This is the central section of a steering servo's 41 x 20 mm sealed body, between covers meeting it at z = 4.4 and 13.9; 5,000 are needed a year. With x, y from the body's centre and z from its base, it holds a 16 x 14.8 mm motor (axis -10.9, 0; front face z = 19.5; 5 mm bush; two M1.6 screws on a 10 mm circle at 30 and 240 degrees), 1.5 mm gear pins at (-13.23, 3.58), (-7.23, -1.86) and (0.5, 0), and at (10.7, 0) a 6 mm bore bearing from z = 15.5 to 18 above a 9 mm potentiometer with a 4 mm bush, its ears seating at z = 9.5 with two M1.6 screws at (10.7, ±6.4). Four M2 screws pass on 36.2 x 15.2 mm, a board screws on at (14.6, ±5.9), and a three-core lead leaves at the output end in a grommet, whose notch is 6.4 mm wide and reaches z = 8.8. The bearing brings 242 N, the motor 3.7 W, and a 20 degree lug at 6.4 mm radius 277 N at ±95 degrees.

The section must hold every gear axis true and carry the motor's heat away, so it is milled from 6061-T6 block. A moulded plastic body would keep the heat in.

- The motor slides up a 16.1 mm bore against a 1.5 mm roof. The two pins above the motor press right through that roof, in 1.48 mm holes; the pin at x = 0.5 gets a seat 2.6 mm deep in the deck.
- The bearing slides onto a 5.99 mm post with a shoulder at z = 15.5. A 4.03 mm hole through the post centres the potentiometer's bush and lets its shaft pass.
- A groove 2.4 mm wide round the post, with ends centred at ±105 degrees, stops the 20 degree lug at ±95.
- The deck stands 1 mm inside the outline as a spigot for the upper cover. A recess and rebate underneath take the lower cover's lip and seal.
- Three outside grooves, 1 mm wide and 0.4 mm deep, add cooling surface.
- Pockets beside the motor lighten the deck, and their upright corners have a 1.6 mm radius for the cutter.

The model, in CadQuery:

```python
"""Middle case."""

from math import acos, atan2, cos, degrees, dist, radians, sin, sqrt, tan
import cadquery as cq

CASE_L = 41
CASE_W = 20
CORNER_R = 2
SEAM_Z, SHOULDER_Z, DECK_Z, BOSS_Z = 4.4, 13.9, 15, 21
EDGE, SHOULDER_EDGE = 0.15, 0.25  # edge breaks
LEAD_IN = 0.3  # of seats and pockets
SPIGOT_L, SPIGOT_W, SPIGOT_R = 39, 18, 1.4  # the deck, and the bottom cover's lip
SPIGOT_PLAY = 0.05  # a side
PILOT_PLAY = 0.03  # round the bushes of motor and potentiometer
LIP_Z = 5.4
REBATE_W = 0.6
REBATE_H = 0.4
GROOVE_W, GROOVE_DEPTH, GROOVE_PITCH, GROOVE_Z, GROOVES = 1, 0.4, 2.15, 9.1, 3
GROOVE_LEVELS = [GROOVE_Z + (k - (GROOVES - 1) / 2) * GROOVE_PITCH for k in range(GROOVES)]
SCREW_X, SCREW_Y, SCREW_HOLE = 18.1, 7.6, 2.1
CORNERS = [(sx * SCREW_X, sy * SCREW_Y) for sx, sy in ((1, 1), (-1, 1), (-1, -1), (1, -1))]
POCKET_R = 1.6  # upright corners of milled pockets
BOSS_X, BOSS_D, BOSS_W, BOSS_END_X = -10.2, 18.3, 17.4, -18.1
BOSS_RELIEF_R = 2.7  # clears the long pinion
ROOM_W, ROOM_END_X, ROOM_Z, MOTOR_WALL = 16.6, 18.8, 9.5, 1  # room for the electrics
BAY_END_X, BAY_Y, BAY_Z = 4.6, 2.2, 13.6  # lightening pockets under the deck
BOARD_SCREW_X, BOARD_SCREW_Y, BOARD_THREAD_L = 14.6, 5.9, 3.8  # the board is screwed down beside the lead
BOARD_POST_D, BOARD_RIB_W = 3.2, 3.3  # onto two posts that end flush with the seam
BOARD_SCREWS = [(BOARD_SCREW_X, s * BOARD_SCREW_Y) for s in (-1, 1)]


class Teeth:
    def __init__(self, module, count, shift):
        self.module = module
        self.count = count
        self.shift = shift


MOTOR_PINION = Teeth(0.3, 9, 0.4)
WHEEL_1 = Teeth(0.3, 19, -0.15)
SMALL_PINION = Teeth(0.3, 10, 0.4)  # in gears 1 and 2
WHEEL_2 = Teeth(0.3, 44, -0.4)
WHEEL_3 = Teeth(0.3, 43, -0.4)
LONG_PINION = Teeth(0.4, 9, 0.35)
OUTPUT_WHEEL = Teeth(0.4, 42, -0.35)


def centres(pinion, wheel):
    return pinion.module * ((pinion.count + wheel.count) / 2 + pinion.shift + wheel.shift)


def polar(origin, length, angle):
    return (origin[0] + length * cos(radians(angle)), origin[1] + length * sin(radians(angle)))


def heading(a, b):
    return degrees(atan2(b[1] - a[1], b[0] - a[0]))


def apex(a, to_a, b, to_b):
    """The point at these distances from a and b, on the right of the line from a to b."""
    base = dist(a, b)
    return polar(a, to_a, heading(a, b) - degrees(acos((base**2 + to_a**2 - to_b**2) / (2 * base * to_a))))


OUTPUT_AT, MOTOR_AT, PIN_2_ANGLE = (10.7, 0), (-10.9, 0), 193.5
PIN_3_AT = polar(OUTPUT_AT, centres(LONG_PINION, OUTPUT_WHEEL), 180)
PIN_2_AT = polar(PIN_3_AT, centres(SMALL_PINION, WHEEL_3), PIN_2_ANGLE)
PIN_1_AT = apex(PIN_2_AT, centres(SMALL_PINION, WHEEL_2), MOTOR_AT, centres(MOTOR_PINION, WHEEL_1))
LONG_PIN_Z = 12.4  # floor of its seat
PIN_PRESS_D = 1.48
BORE_EDGE = 0.1  # lead-in of small bores
BEARING_W = 2.5
JOURNAL_D = 5.99
LOWER_BEARING_Z = 15.5
POST_SHOULDER_D = 6.8
TRAVEL, OVERTRAVEL = 90, 5  # the controller's limit each way, and from there to the hard stop
STOP_R, STOP_GROOVE_W, STOP_GROOVE_Z = 6.4, 2.4, 13.3  # the hard stop is a groove in the deck
LUG_ANGLE = 10
MOTOR_L = 14.8
MOTOR_FACE_Z = 19.5
MOTOR_BORE = 16.1  # guides the can; thermal compound fills the gap, so that the finned wall cools it
MOTOR_BUSH_D = 5
MOTOR_PCD = 10
MOTOR_SCREW_ANGLES = (240, 30)  # not opposite, so the motor fits with one polarity only
SMALL_THREAD = 1.6
SMALL_HOLE = 1.7
MOTOR_SCREW_HEAD = 2.6
MOTOR_SCREW_SUNK = 0.2
MOTOR_SCREWS = [polar(MOTOR_AT, MOTOR_PCD / 2, angle) for angle in MOTOR_SCREW_ANGLES]
POT_D = 9
POT_TOP_Z = 12.5
POT_EAR_Y = 6.4
POT_PLAY = 0.2
POT_BUSH_D = 4
POT_POCKET_Z = POT_TOP_Z + POT_PLAY  # only its ears bear
POT_THREAD_L = 2.6
POT_SCREWS = [(OUTPUT_AT[0], s * POT_EAR_Y) for s in (-1, 1)]
EXIT_W, EXIT_Z = 6.4, 8.8  # the grommet's notch


def level(z):
    return cq.Workplane("XY", origin=(0, 0, z))


def rounds_at(part, z, d):
    return part.edges("%CIRCLE").filter(
        lambda e: abs(e.Center().z - z) < 0.001 and abs(2 * e.radius() - d) < 0.001
    )


def cylinders(points, d, bottom, top):
    return level(bottom).pushPoints(points).circle(d / 2).extrude(top - bottom)


def case_plate(inset, bottom, top):
    return (
        level(bottom)
        .rect(CASE_L - 2 * inset, CASE_W - 2 * inset)
        .extrude(top - bottom)
        .edges("|Z")
        .fillet(CORNER_R - inset)
    )


def spigot_plate(grow, bottom, top):
    return (
        level(bottom)
        .rect(SPIGOT_L + 2 * grow, SPIGOT_W + 2 * grow)
        .extrude(top - bottom)
        .edges("|Z")
        .fillet(SPIGOT_R + grow)
    )


def boss():
    height = BOSS_Z - DECK_Z
    return (
        cylinders([(BOSS_X, 0)], BOSS_D, DECK_Z, BOSS_Z)
        .intersect(level(DECK_Z).moveTo(BOSS_END_X + CASE_L / 2, 0).rect(CASE_L, BOSS_W).extrude(height))
        .cut(cylinders([PIN_3_AT], 2 * BOSS_RELIEF_R, DECK_Z, BOSS_Z))
        .faces(">Z")
        .edges()
        .chamfer(BORE_EDGE)
    )


def motor_wall_x(y):
    """Where the outside of the motor's wall is, on the side of the electrics."""
    return MOTOR_AT[0] + sqrt((MOTOR_BORE / 2 + MOTOR_WALL) ** 2 - y**2)


def room():
    """The middle case's room for the electrics, between the motor's wall and the output end. A rib joins each board post to the corner behind it."""
    r, slant = BOARD_RIB_W / 2, radians(heading(BOARD_SCREWS[1], CORNERS[0]))
    rib = [(x, BOARD_SCREW_Y + (x - BOARD_SCREW_X) * tan(slant) - r / cos(slant)) for x in (ROOM_END_X, BOARD_SCREW_X - r)]
    side = [*rib, (BOARD_SCREW_X - r, ROOM_W / 2), (motor_wall_x(ROOM_W / 2), ROOM_W / 2)]
    other_side = [(x, -y) for x, y in reversed(side)]
    return (
        level(SEAM_Z)
        .polyline(side)
        .threePointArc((motor_wall_x(0), 0), other_side[0])
        .polyline(other_side[1:], includeCurrent=True)
        .close()
        .extrude(ROOM_Z - SEAM_Z)
        .edges("|Z")
        .fillet(POCKET_R)
    )


def recess(grow, top):
    """The middle case's recess for the lip, or its seal rebate; the board's posts stay standing in it."""
    return spigot_plate(grow, SEAM_Z, top).cut(cylinders(BOARD_SCREWS, BOARD_POST_D, SEAM_Z, top))


def bays():
    middle_y = (BAY_Y + ROOM_W / 2) / 2
    return (
        level(SEAM_Z)
        .moveTo(motor_wall_x(BAY_Y), BAY_Y)
        .lineTo(BAY_END_X, BAY_Y)
        .lineTo(BAY_END_X, ROOM_W / 2)
        .lineTo(motor_wall_x(ROOM_W / 2), ROOM_W / 2)
        .threePointArc((motor_wall_x(middle_y), middle_y), (motor_wall_x(BAY_Y), BAY_Y))
        .close()
        .extrude(BAY_Z - SEAM_Z)
        .edges("|Z")
        .fillet(POCKET_R)
        .mirror("XZ", union=True)
    )


def stop_groove():
    reach = TRAVEL + OVERTRAVEL + LUG_ANGLE
    r = STOP_GROOVE_W / 2
    inner, outer = STOP_R - r, STOP_R + r
    return (
        level(STOP_GROOVE_Z)
        .moveTo(*polar(OUTPUT_AT, inner, -reach))
        .threePointArc(polar(OUTPUT_AT, inner, 0), polar(OUTPUT_AT, inner, reach))
        .threePointArc(polar(polar(OUTPUT_AT, STOP_R, reach), r, reach + 90), polar(OUTPUT_AT, outer, reach))
        .threePointArc(polar(OUTPUT_AT, outer, 0), polar(OUTPUT_AT, outer, -reach))
        .threePointArc(polar(polar(OUTPUT_AT, STOP_R, -reach), r, -reach - 90), polar(OUTPUT_AT, inner, -reach))
        .close()
        .extrude(DECK_Z - STOP_GROOVE_Z)
    )


case = (
    case_plate(0, SEAM_Z, SHOULDER_Z)
    .faces(">Z")
    .edges()
    .chamfer(SHOULDER_EDGE)
    .faces("<Z")
    .edges()
    .chamfer(EDGE)
)
# cooling grooves
for z in GROOVE_LEVELS:
    bottom, top = z - GROOVE_W / 2, z + GROOVE_W / 2
    case = case.cut(case_plate(-1, bottom, top).cut(case_plate(GROOVE_DEPTH, bottom, top)))
# deck, motor boss and the lower bearing's post
case = case.union(spigot_plate(0, SHOULDER_Z, DECK_Z).faces(">Z").edges().chamfer(EDGE))
case = case.union(boss())
case = case.union(cylinders([OUTPUT_AT], POST_SHOULDER_D, DECK_Z, LOWER_BEARING_Z))
case = case.union(
    cylinders([OUTPUT_AT], JOURNAL_D, DECK_Z, LOWER_BEARING_Z + BEARING_W).faces(">Z").edges().chamfer(LEAD_IN)
)
case = case.cut(stop_groove())
# from below: seal rebate, recess for the lip, room, bays, motor bore and the potentiometer's pocket
for pocket in (recess(REBATE_W, SEAM_Z + REBATE_H), recess(SPIGOT_PLAY, LIP_Z), room(), bays()):
    case = case.cut(pocket)
case = case.cut(cylinders([MOTOR_AT], MOTOR_BORE, MOTOR_FACE_Z - MOTOR_L, MOTOR_FACE_Z))
case = case.cut(cylinders([OUTPUT_AT], POT_D + POT_PLAY, ROOM_Z, POT_POCKET_Z))
case = rounds_at(case, LIP_Z, MOTOR_BORE).chamfer(LEAD_IN)
case = rounds_at(case, ROOM_Z, POT_D + POT_PLAY).chamfer(LEAD_IN)
case = case.cut(
    level(SEAM_Z)
    .moveTo(CASE_L / 2, 0)
    .rect(2 * (CASE_L / 2 - ROOM_END_X) + 1, EXIT_W)
    .extrude(EXIT_Z - SEAM_Z)
)
case = case.cut(cylinders(POT_SCREWS, SMALL_THREAD, ROOM_Z, ROOM_Z + POT_THREAD_L))
case = case.cut(cylinders(BOARD_SCREWS, SMALL_THREAD, SEAM_Z, SEAM_Z + BOARD_THREAD_L))
# from above: pilots, pin seats and screw holes
case = case.copyWorkplane(level(BOSS_Z)).pushPoints([MOTOR_AT]).hole(MOTOR_BUSH_D + PILOT_PLAY)
case = rounds_at(case, MOTOR_FACE_Z, MOTOR_BUSH_D + PILOT_PLAY).chamfer(EDGE)
case = case.copyWorkplane(level(BOSS_Z)).pushPoints([OUTPUT_AT]).hole(POT_BUSH_D + PILOT_PLAY)
case = (
    case.copyWorkplane(level(BOSS_Z))
    .pushPoints(MOTOR_SCREWS)
    .cskHole(SMALL_HOLE, MOTOR_SCREW_HEAD + 2 * MOTOR_SCREW_SUNK, 90)
)
for at, top, floor in ((PIN_1_AT, BOSS_Z, MOTOR_FACE_Z), (PIN_2_AT, BOSS_Z, MOTOR_FACE_Z), (PIN_3_AT, DECK_Z, LONG_PIN_Z)):
    case = case.cut(cylinders([at], PIN_PRESS_D, floor, top))
    case = rounds_at(case, top, PIN_PRESS_D).chamfer(BORE_EDGE)
case = case.copyWorkplane(level(DECK_Z)).pushPoints(CORNERS).hole(SCREW_HOLE)

result = case
```
